A wire feeder's side door has a quarter-turn latch, and its cam needs something to turn behind. Design an upright for the door's opening. Millimetres: x from the case's middle (the door is on the negative side), y from the front, z from the shelf.

The upright stands on the floor at z = 21.5, against a sill whose inner edge is at x = -102. It ends under a rail with its outer face at x = -102 and its lower edge at z = 377. That rail is otherwise held only at its ends, 413 apart, so the upright also props it. Sill, floor and rail are welded steel.

The latch's axis is at y = 183, z = 260. Its body is 20 wide and reaches in to x = -100.5. When shut, the cam points rearward, reaches 35 from the axis, and bears at x = -100.5; it is turned by hand. Behind, the wire spool begins at y = 235 and comes out to x = -95. We need 400 a year.

The cam pulls outward between the ends of a member 355.5 mm long. A flat strip would bow, so I make an angle: one face for the cam, and a flange turned inward to stiffen it.

The face runs from y = 205 to 227. The latch's body reaches y = 193, which leaves 12 mm. The cam's tip comes to y = 218 and so laps the face by 13 mm. With the outer side at x = -102, in line with sill and rail, 1.5 mm sheet puts the inner side at -100.5, just where the cam bears.

The flange is 18 mm deep and sits on the rear edge. There it is 7.5 mm beyond the cam's tip and still 8 mm in front of the spool.

DC01 is laser-cut, folded once, welded to floor and rail, and powder-coated with them. There are no holes: the cam needs only the edge.

CAD program (CadQuery, mm):

```python
"""Post. Stands in the door's opening; the latch turns behind it."""

import cadquery as cq

CASE_W = 240
CASE_H = 400
FOOT_H = 20
T, SKIN = 1.5, 1.0  # black chassis, red covers
RETURN = 22  # flanges of the chassis
HALF = CASE_W / 2
FLOOR_Z, DECK_Z = FOOT_H + T, CASE_H - SKIN
DOOR_DEEP = 18
JAMB_X = DOOR_DEEP - HALF
POST_Y = 205

bend, top = POST_Y + RETURN - 2 * T, DECK_Z - RETURN
post = (
    cq.Workplane("XY", origin=(0, 0, FLOOR_Z))
    .moveTo(JAMB_X, POST_Y)
    .lineTo(JAMB_X, bend)
    .tangentArcPoint((JAMB_X + 2 * T, bend + 2 * T), relative=False)
    .lineTo(JAMB_X + DOOR_DEEP, bend + 2 * T)
    .lineTo(JAMB_X + DOOR_DEEP, bend + T)
    .lineTo(JAMB_X + 2 * T, bend + T)
    .tangentArcPoint((JAMB_X + T, bend), relative=False)
    .lineTo(JAMB_X + T, POST_Y)
    .close()
    .extrude(top - FLOOR_Z)
)

result = post
```
